Pump propeller for a pool robot. It should move 15 m³/h or more at 2,750 rpm, for at most 0.2 N m. It is driven one way only, right-handed about the axis that points outward, and blows outward.

It runs on a bought freewheel: a knurled steel cup, 12 mm across and 15 long, over an inner ring of 8 mm. Take x = 0 at the cup's inner end, outward positive. Shim rings of 12 mm stand at x 0 and x 16.3. The shroud around it has a bore of 58.5 mm at x 16, widening to 59 at x 2 and more before that. The shaft can lie 0.8 mm either way along the shroud.

Thrust is about 19 N, and pushes the propeller inward. The water is chlorinated and carries fine sand that has passed the filter. We need 40,000 a year.

The grip on the freewheel decides the material. Nylon would swell in water and work loose, so it is PBT with 30% glass, which keeps its size. The seat is bored after moulding to 11.95 mm, and the knurl bites in. The hub is 18 mm across, which leaves 3 mm round the cup. A lip at the outer end bears on the cup, so the thrust pushes the two together.

A pitch of 72 mm advances 3.3 m/s at 2,750 rpm. The flow asked for is 1.7 m/s between hub and shroud, and the difference is the slip that makes pressure. Output and torque are still to be tested.

Five blades of 58° leave 14° between neighbours. Seen along the axis none hides the next, so the mould opens straight. It parts along the slanting blades, and that is why the hub is a plain cylinder: with a radius 0.1 mm less at the ends than in the middle, it would catch each half of the mould by 0.06 mm near the blades' edges. As the hub has no draft, the mould is polished there along the draw. The blades reach 56 mm, 1.25 short of the shroud on the radius, which lets grit through. They are thickest in mid-chord and thin towards both edges.

CAD program (CadQuery, mm):

```python
"""Propeller."""

import math
import cadquery as cq

PIN_DRAFT = 0.6  # on core pins, bores and what fits them
PIN_LEAN = math.tan(math.radians(PIN_DRAFT))
BORING = 0.25
PROP_L = 16
FREEWHEEL_D, FREEWHEEL_RACE, FREEWHEEL_L = 12, 8, 15
PROP_R, PROP_HUB, PROP_PITCH, PROP_BLADES, BLADE_SPAN = 28, 9, 72, 5, 58
PROP_BORE = FREEWHEEL_D - 0.05  # the knurled cup bites into it


def blade_section(angle, low, high, reach):
    """A radial cut through a blade, between low and high about its middle surface."""
    x = PROP_L / 2 - PROP_PITCH * angle / 360
    points = [(x + low, PROP_HUB - 1), (x + high, PROP_HUB - 1), (x + high, reach), (x + low, reach)]
    wire = cq.Wire.makePolygon([cq.Vector(px, py, 0) for px, py in points], close=True)
    return wire.rotate(cq.Vector(0, 0, 0), cq.Vector(1, 0, 0), angle)


def propeller_blank():
    """The propeller as moulded, before it is bored."""
    sections = []
    for k in range(7):
        s = (k - 3) / 3
        half = 1.5 - 0.85 * s * s
        sections.append(blade_section(s * BLADE_SPAN / 2, -half, half, PROP_R - 2.5 * s**4))
    blade = cq.Workplane(obj=cq.Solid.makeLoft(sections))

    propeller = cq.Workplane("YZ").circle(PROP_HUB).extrude(PROP_L)  # no draft, since the mould parts along the slanting blades
    for k in range(PROP_BLADES):
        propeller = propeller.union(blade.rotate((0, 0, 0), (1, 0, 0), 360 * k / PROP_BLADES))

    bore, lip = PROP_BORE / 2 - BORING, FREEWHEEL_RACE / 2 + 0.3
    core = (
        cq.Workplane("XY")
        .polyline([
            (0, 0),
            (0, bore + 0.65),
            (1, bore),
            (FREEWHEEL_L, bore - FREEWHEEL_L * PIN_LEAN),
            (FREEWHEEL_L, lip),
            (PROP_L, lip),
            (PROP_L, 0),
        ])
        .close()
        .revolve(360, (0, 0, 0), (1, 0, 0))
    )
    return propeller.cut(core)


def make_propeller():
    """It is driven only when it blows outward; the lip at the end of its bore then bears on the freewheel."""
    return propeller_blank().cut(cq.Workplane("YZ").circle(PROP_BORE / 2).extrude(FREEWHEEL_L))


result = make_propeller()
```
